Once a pipette's volume is set, a slider on the side of the counter must hold the dial. Heights are from the top face of the counter's frame, radii from its axis.

- Frame: acetal, 17.2 mm across. Its dovetail rail has a face 9.4 mm wide at 5.6 mm radius, with 0.5 mm straight sides, narrowing to 7.2 mm at 4.5 mm. The space ends below at −16.2 mm.
- Two ridges on the rail, 0.4 mm high and 2.2 mm wide, at −10.6 and −7.6 mm, are there for a click.
- Travel 2.2 mm; up is locked.
- Dial: underside at +0.85 mm, with ten slots 2.2 mm wide and 2.2 mm high, flared below. Its boss fills the space out to 5.7 mm radius. Cap keys start at 7.1 mm.
- Hold the dial against 150 N mm, within 0.1 µL; one turn is 10 µL.
- Moved by either thumb, at about 4 N.
- 70% ethanol; no autoclave.
- 3,000 a year.

Between the dial's boss and the cap's keys there is 1.4 mm, so the locking tooth is 1 mm thick and stands from 5.9 to 6.9 mm radius. It is 2 mm wide. There is 0.1 mm of play a side in the slot and as much on the rail. The tooth bears about 4 mm above the 12 mm jaws, so the slider also tilts, and the rail's play grows to 0.17 mm at the tooth. Together they let the dial move 2.4° either way, or 0.07 µL.

The tooth is pointed, so it enters the flared slot and turns the dial to the nearest step. Shoulders beside it stop against the dial's underside. A torque of 150 N mm puts 23 N on the tooth and about 35 MPa in its root, which acetal carries. Acetal also slides dry on the rail. Acetal on acetal wears and squeaks in steady running, but serves for short strokes by hand.

The slider is a 12 mm high injection moulding with jaws round the dovetail. A round seat in its back holds a small O-ring. Each side of the ring rides over one of the two ridges, which gives the click and holds either position. Two scallops outside, with a ridge between them, give the thumb a grip in both directions.

The model, in build123d:

```python
"""Lock.

The solid's z = 0 is the slider's foot, 14 mm below the top face of the frame (here BODY) when locked.
The constants' heights count from the pipette's lower end, where that top face is at 226 (BODY_TOP).
"""

from build123d import *

BODY_Z, BODY_H, BODY_D = 177.5, 48.5, 17.2
BODY_TOP = BODY_Z + BODY_H
DIAL_SEAT = BODY_TOP + 0.05
DIAL_UNDER = 0.8
DIAL_SLOT = 2.2
LEAD_IN = 0.7
LOCK_Z = 212
LOCK_H = 12
LOCK_X = 4.5
RAIL_X = 5.6
RAIL_Y = 4.7
RAIL_FOOT = 3.6
RAIL_LAND = 0.5
CLICK_Z = 218
CLICK_H = 0.4
CLICK_W = 2.2


def turned(profile):
    """A solid of revolution about z from (diameter, height) corners."""
    with BuildPart() as part:
        with BuildSketch(Plane.XZ):
            Polygon(*[(d / 2, z) for d, z in profile], align=None)
        revolve()
    return part.part


def rail(play):
    """The section of the lock's room, beyond the dovetail rail of the body."""
    side = [(RAIL_X + play, RAIL_Y + play), (RAIL_X - RAIL_LAND - 0.4 * play, RAIL_Y + play), (LOCK_X + play, RAIL_FOOT + 3.5 * play), (LOCK_X - 0.2 + play, 10), (10, 10)]
    return Polygon(*side, *[(x, -y) for x, y in side[::-1]], align=None, mode=Mode.PRIVATE)


stop, tooth, outside = DIAL_SEAT + DIAL_UNDER - LOCK_Z, DIAL_SLOT / 2 - 0.1, BODY_D - 0.1
with BuildPart() as lock:
    with BuildSketch():
        add(rail(0.1))
        Rectangle(2 * BODY_D, 13.4, mode=Mode.INTERSECT)
    extrude(amount=LOCK_H)
    add(turned([(0, 0), (outside - 0.7, 0), (outside, 0.6), (outside, LOCK_H), (0, LOCK_H)]), mode=Mode.INTERSECT)
    with Locations((BODY_D / 2 + 3.3, 0, 1.5), (BODY_D / 2 + 3.3, 0, 8)):
        Cylinder(4, BODY_D, rotation=(90, 0, 0), mode=Mode.SUBTRACT)  # thumb scallops
    with BuildSketch(Plane.YZ.offset(RAIL_X + 0.3)):  # the pointed tooth on its stop
        Polygon((0, LOCK_H), (3, LOCK_H), (2.4, stop - 1), (2.4, stop), (tooth, stop), (tooth, stop + 2 - LEAD_IN), (0.15, stop + 2), (0, stop + 2), align=None)
        mirror(about=Plane.YZ)
    extrude(amount=1)
    with Locations((RAIL_X, 0, 0)):
        Box(2 * CLICK_H + 0.1, CLICK_W + 0.4, 2 * (CLICK_Z + 3.5 - LOCK_Z), mode=Mode.SUBTRACT)
    with Locations((RAIL_X, 0, CLICK_Z - LOCK_Z)):
        Cylinder(2.1, 1.7, rotation=(0, 90, 0), mode=Mode.SUBTRACT)  # seat of the click ring

result = lock.part
```
